A piezo stack in a brass cartridge must be kept under 147 N by six disc springs, 8 × 4.2 × 0.4 mm, and this plug holds them in. They give that force when each is pressed from 0.6 to 0.5 mm. Measured from the cartridge's front face, the far end of the spring pack lies 7.5 mm inside; the cartridge has an M9 × 0.5 thread, 5.5 deep. A 3.96 mm plunger runs out through the middle and mustn't touch. The cartridge slides in a 12 mm bore, with 2 mm free ahead of its face. The force should come right without measuring; 300 a year.

I let a length set the preload. The pressed pack is 6 × 0.5 = 3 mm long, so the plug must end 7.5 - 3 = 4.5 mm inside the cartridge. A head stops it there: screw it home, and the force is right. The pack's rate is about 147 / 0.6 = 245 N/mm, so an error of 0.05 mm changes the preload by only 12 N.

The head is 11.5 mm in diameter and 1.5 thick, inside the 12 mm bore and the 2 mm of room. Two 1.2 mm holes in it take a pin spanner. The 4.3 mm bore clears the plunger by 0.17 mm per side.

The inner end stays flat out to 8.2 mm, just enough for the spring's 8 mm rim. 42CrMo4 at about 30 HRC resists that rim. Both faces that set the length are turned in one chucking.

CAD program (CadQuery, mm):

```python
"""Preload plug."""

import cadquery as cq

SIDES = (-1, 1)
LEAD_IN = 0.3

PLUG_THREAD, PLUG_L, PLUG_BORE, PLUG_HEAD_D, PLUG_HEAD_T = (9, 0.5), 4.5, 4.3, 11.5, 1.5  # its head stops on the cartridge, and so sets the preload
PLUG_SPANNER_HOLES = [(s * 4, 0) for s in SIDES]
SPANNER_HOLE_D, SPANNER_HOLE_DEPTH = 1.2, 0.9


def relief_d(thread):
    return round(thread[0] - max(1.4 * thread[1], 0.5), 1)


def relief_w(thread):
    return max(2 * thread[1], 1.5)


bore_r, head_r, thread_r = PLUG_BORE / 2, PLUG_HEAD_D / 2, PLUG_THREAD[0] / 2
root_r, relief_end = relief_d(PLUG_THREAD) / 2, relief_w(PLUG_THREAD)

plug = (
    cq.Workplane("XZ")
    .polyline([
        (bore_r, -PLUG_HEAD_T),
        (head_r - LEAD_IN, -PLUG_HEAD_T),
        (head_r, -PLUG_HEAD_T + LEAD_IN),
        (head_r, 0),
        (root_r, 0),
        (root_r, relief_end),
        (thread_r, relief_end),
        (thread_r, PLUG_L - 0.4),
        (thread_r - 0.4, PLUG_L),
        (bore_r + LEAD_IN, PLUG_L),
        (bore_r, PLUG_L - LEAD_IN),
    ])
    .close()
    .revolve(360, (0, 0, 0), (0, 1, 0))
)

spanner_holes = (
    cq.Workplane("XY", origin=(0, 0, -PLUG_HEAD_T))
    .pushPoints(PLUG_SPANNER_HOLES)
    .circle(SPANNER_HOLE_D / 2)
    .extrude(SPANNER_HOLE_DEPTH)
)

result = plug.cut(spanner_holes)
```
